- Keeps water from passing between a vibrating steel tank and the plastic case round it, and keeps the 42 kHz out of that case.
- Datum: top face of the tank's flange; an oval about two centres 25 mm apart.
- Flange: 0.61 mm thick, edge at radius 69 mm. It bends down into a wall of 62.5 mm inner radius; below, the flat starts at 65.5 mm.
- Earth tab: 10 mm wide, runs outward from the flange at one place, along a radius from the rear centre, 58° from the crosswise axis (+x) toward the rear (+y).
- Ledge of the case: 2.4 mm above datum, from radius 61.5 mm outward, with a round bead 0.5 mm proud at 66.6 mm.
- Clamping rim: about 2 mm wide at radius 66.6 mm, its top 1.7 mm below the flange's underside; it may bow 0.2 mm away.
- Case ribs at radius 70.9 mm.
- Warm water and detergent; a hot flange if the tank runs dry. 60,000 a year.

Soft, heat-proof and unharmed by detergent: silicone of 30 Shore A, compression moulded as one closed ring. The mould parts at the slot, away from the sealing faces.

A U section wraps the flange, so steel touches no hard plastic above, below or at the edge. Each leg is 2.4 mm. The bead squeezes the upper one by 0.5 mm, or 21%. The lower one gets 0.7 mm, and 0.5 mm where the clamping rim bows.

The upper leg runs in to radius 62 mm and fills the gap under the ledge and over the flange's bend, so dirt finds no pocket. The lower leg starts at 65.4 mm, where the flange becomes flat. To pass the flange's edge it stretches from 461 to 484 mm round, only 5%.

The outside is at 70.8 mm, 0.1 mm clear of the ribs. The earth tab has its own slot.

The model, in FreeCAD:

```python
"""Rim seal. It is stretched over the flange's edge. Its upper leg fills the gap under the ledge, so that no dirt lodges there.

Heights are from the table under the cleaner: the datum, the flange's top face, lies at z = 85.4. The oval's middle is at x = 0, y = 1.5, and +y is the rear."""

import math
import FreeCAD as App
import Part
from FreeCAD import Vector

BATH_Y, STRAIGHT = 1.5, 25
WELL_R = 65.5
WELL_WALL = 2.2
LEDGE = 90
SEAL_T = 2.4
SEAL_R = (62, 70.8)
BEAD_R = WELL_R + WELL_WALL / 2  # the bead under the ledge and the clamping rim press the seal here
FLANGE = LEDGE - WELL_WALL - SEAL_T
TANK_R, TANK_T, TANK_SLOPE, FLANGE_R = 62.5, 0.61, 2, 69
TANK_BEND = 2.5  # inner radius at the flange
WALL_DEPTH = 5  # only the top of the tank's wall comes near the seal
REAR_END = BATH_Y + STRAIGHT / 2
EARTH_ANGLE, EARTH_R, EARTH_W = 58, 75.5, 10  # the flange runs out through the seal to the earth stud
UP = Vector(0, 0, 1)


def lean(height, angle):
    return height * math.tan(math.radians(angle))


def make_section(corners):
    """A face at the rear end of the straight, from corners given as radius, height and rounding."""
    points = [Vector(x, REAR_END, z) for x, z, _ in corners]
    ends, arcs = [], []
    for i, (_, _, rounding) in enumerate(corners):
        corner = points[i]
        if not rounding:
            ends.append((corner, corner))
            arcs.append(None)
            continue
        back = (points[i - 1] - corner).normalize()
        ahead = (points[(i + 1) % len(points)] - corner).normalize()
        half_angle = back.getAngle(ahead) / 2
        reach = rounding / math.tan(half_angle)
        start, end = corner + back * reach, corner + ahead * reach
        middle = corner + (back + ahead).normalize() * (rounding / math.sin(half_angle) - rounding)
        ends.append((start, end))
        arcs.append(Part.Arc(start, middle, end).toShape())
    edges = []
    for i, arc in enumerate(arcs):
        if arc:
            edges.append(arc)
        edges.append(Part.LineSegment(ends[i][1], ends[(i + 1) % len(ends)][0]).toShape())
    return Part.Face(Part.Wire(edges))


def oval(section):
    """Carries a section, drawn as radius and height in the XZ plane, round the bath."""
    turn = section.revolve(Vector(0, REAR_END, 0), UP, 180)
    straight = section.extrude(Vector(0, -STRAIGHT, 0))
    others = [part.rotated(Vector(0, BATH_Y, 0), UP, 180) for part in (turn, straight)]
    return turn.multiFuse([straight] + others)


def make_tank_section():
    """The tank's flange, with the bend into the wall."""
    under, foot = FLANGE - TANK_T, FLANGE - WALL_DEPTH
    return make_section([
        (TANK_R - lean(FLANGE - foot, TANK_SLOPE), foot, 0),
        (TANK_R, FLANGE, TANK_BEND + TANK_T),
        (FLANGE_R, FLANGE, 0),
        (FLANGE_R, under, 0),
        (TANK_R + TANK_T, under, TANK_BEND),
        (TANK_R + TANK_T - lean(under - foot, TANK_SLOPE), foot, 0),
    ])


def make_tab():
    """The earth tab."""
    tab = Part.makeBox(14, EARTH_W, TANK_T, Vector(EARTH_R - 2 - 14 / 2, -EARTH_W / 2, FLANGE - TANK_T))
    return tab.rotated(Vector(0, 0, 0), UP, EARTH_ANGLE).translated(Vector(0, REAR_END, 0))


(inner, outer), heel, top, bottom = SEAL_R, BEAD_R - 1.2, FLANGE + SEAL_T, FLANGE - TANK_T - SEAL_T
seal_section = make_section([
    (inner, FLANGE - 1, 0),
    (inner + 1, FLANGE - 1, 0),
    (heel, FLANGE, 0),
    (heel, bottom, 0),
    (outer, bottom, 0.5),
    (outer, top, 0.5),
    (inner, top, 0),
])
seal_section = seal_section.cut(make_tank_section()).Faces[0]
seal = oval(seal_section).cut(make_tab()).removeSplitter()

result = seal
Part.show(result)
```
